On a fixed-gear bicycle the rider brakes by holding back on the pedals, which tries to unscrew the cog from the hub. This ring stops it.

Measure from the cog's outer face, which is flat from the 34.8 mm threaded bore out to the roots of the teeth, 57 mm across. The hub's thread, 1.29 inch (32.8 mm) x 24 tpi and left-handed, starts 0.9 mm beyond that face and ends at 5.5 mm. The chain runs round the ring at a radius of 28 mm and must not touch it. At a full 59 Nm of holding back, the cog presses outwards with roughly 10 kN. Mechanics tighten the ring with an ordinary hook spanner. It gets wet and salty. Yearly need: 20,000.

The ring has to be a strong nut in very little length. At 5 mm thick it stays just inside the hub's end and engages 4.1 mm of thread, nearly four turns. Spread over that band, 10 kN makes about 24 MPa of shear, which mild steel S235 bears easily.

The outside is 45 mm: it bears on the cog's face in a band 5 mm wide, half that at the notches, and stays over 5 mm inside the chain. Six notches, 5 mm wide and 2.5 deep with rounded corners, take the hook spanner and leave 3.6 mm of metal outside the thread.

A flat ring of one thickness can be blanked with its notches in one stroke, and then only the left-hand thread has to be cut. Zinc plating keeps rust off.

The part in FreeCAD (millimetres):

```python
"""Cog lockring."""

import FreeCAD as App
import Part
from FreeCAD import Vector

TPI24 = 25.4 / 24
LOCKRING_THREAD = (32.8, TPI24)
COG_LOCKRING = (45, 5)
NOTCHES = 6
NOTCH = (5, 2.5)


def notched_disc(d, height):
    """A solid disc, notched for a hook spanner."""
    notch = Part.makeBox(
        2 * NOTCH[1],
        NOTCH[0],
        height,
        Vector(d / 2 - NOTCH[1], -NOTCH[0] / 2, 0),
    )
    upright = [
        e for e in notch.Edges if abs(e.tangentAt(e.FirstParameter).z) > 0.99
    ]
    notch = notch.makeFillet(1, upright)
    notches = [
        notch.rotated(Vector(0, 0, 0), Vector(0, 0, 1), i * 360 / NOTCHES)
        for i in range(NOTCHES)
    ]
    return Part.makeCylinder(d / 2, height).cut(notches)


size = COG_LOCKRING
thread = LOCKRING_THREAD

result = notched_disc(size[0], size[1]).cut(
    Part.makeCylinder(thread[0] / 2, size[1])
)
Part.show(result)
```
